The rear bearing of a servo motor must slide along its seat as the shaft changes length, yet not rattle when the aluminium end shield is 60 K above room temperature; this piece is the seat. It goes into a stepped bore of 43 JS6, 13.5 mm deep from the shield's hub face, and takes a bearing 40 mm outside and 12 mm wide, flush with that face, with a wave washer in the 1.5 mm behind it. The bearing carries 151 N radially and is pushed forward with 100 N, in grease. Yearly need is 20,000.

Steel grows with the bearing ring, so the sliding play opens less in the heat than it would in a bare aluminium bore, and C45 resists wear from a ring that creeps. The piece is a plain ring, turned from tube with outside and bore in one chucking, which keeps them concentric.

The outside is 43.06 mm, a press fit of 0.06 mm. At 60 K the aluminium bore grows 43 x 11.5 x 10⁻⁶ x 60 = 0.03 mm more than the steel, so half the fit remains.

Pressing in closes a wall of only 1.5 mm. The bore is therefore turned to 40.05 mm, and an estimated 0.02 to 0.04 mm of closing leaves 0.03 to 0.01 mm of play for the ring. At 60 K half the fit is gone and half the closing with it, so the play rises by 0.01 to 0.02 mm, to between 0.03 and 0.04 mm; a bare aluminium bore would add 40 x 11.5 x 10⁻⁶ x 60 = 0.03 mm. The radial load and the washer's 100 N hold the ring against rattling in it. The length is the full 13.5 mm, so the washer works inside the sleeve too. A taper outside leads it into the shield, and a chamfer in the mouth leads in the bearing.

The model, in FreeCAD:

```python
"""Bearing sleeve. The rear bearing's outer ring slides in it, in grease."""

import FreeCAD as App
import Part
from FreeCAD import Vector

LEAD_IN = 0.5
REAR_BEARING = (17, 40, 12, 24.4)  # 6203
WAVE_GAP = 1.5
SLEEVE_D, SLEEVE_FIT = 43, 0.06  # steel seat of the floating bearing; the hot shield gives back 0.03 of its fit
SLEEVE_PLAY = 0.05  # as turned; pressed in, its bore closes to G7


def half_section(corners):
    """A section of (radius, z) to revolve about the axis."""
    points = [Vector(r, 0, z) for r, z in corners]
    return Part.Face(Part.makePolygon(points + points[:1]))


def sleeve_profile():
    """Its outside and its bore, each from the mouth to the end that is pressed in."""
    r, bore, length = (SLEEVE_D + SLEEVE_FIT) / 2, (REAR_BEARING[1] + SLEEVE_PLAY) / 2, REAR_BEARING[2] + WAVE_GAP
    return [(r, 0), (r, length - 2 * LEAD_IN), (r - LEAD_IN, length)], [(bore + LEAD_IN, 0), (bore, LEAD_IN), (bore, length)]


outside, bore = sleeve_profile()
sleeve = half_section(outside + bore[::-1]).revolve(Vector(0, 0, 0), Vector(0, 0, 1), 360)

result = sleeve
Part.show(result)
```
